On the 8 mm end of a vertical ball screw, a stack of parts is clamped by an M5 screw with about 3 kN. This part passes that force between the upper bearing and the toothed pulley above it. The bearing is a 608, whose inner ring has an outside diameter of 12.5 mm; the pulley's underside is 11 mm higher and has a 12 mm hub. Around it is a fixed housing with an 18 mm hole. Everything on the screw turns together at up to 1,200 rpm, indoors and dry. One goes into each of 150 machines a year.

A short tube does this job, provided its ends are square: a tilted face would bend the screw's end and make the pulley wobble. I turn it from 303 bar and part it to 11 mm.

The outside is 12 mm. It covers the pulley's hub and stays within the bearing's 12.5 mm inner ring, so it can't rub on the ring that stands still. It also leaves 3 mm all round in the housing's hole.

The bore is 8.2 mm. It slips over the screw's end without a fit to hold, since the clamped faces keep it in place. The remaining 60 mm² carries 3 kN at 50 MPa, far below yield.

The model, in CadQuery:

```python
"""Spindle spacer."""

import cadquery as cq

SHAFT_D = 8
DRIVE_Z = (1220, 1245)

result = (
    cq.Workplane("XY")
    .circle(12 / 2)
    .circle((SHAFT_D + 0.2) / 2)
    .extrude(DRIVE_Z[1] - DRIVE_Z[0] - 2 * 7)
)
```
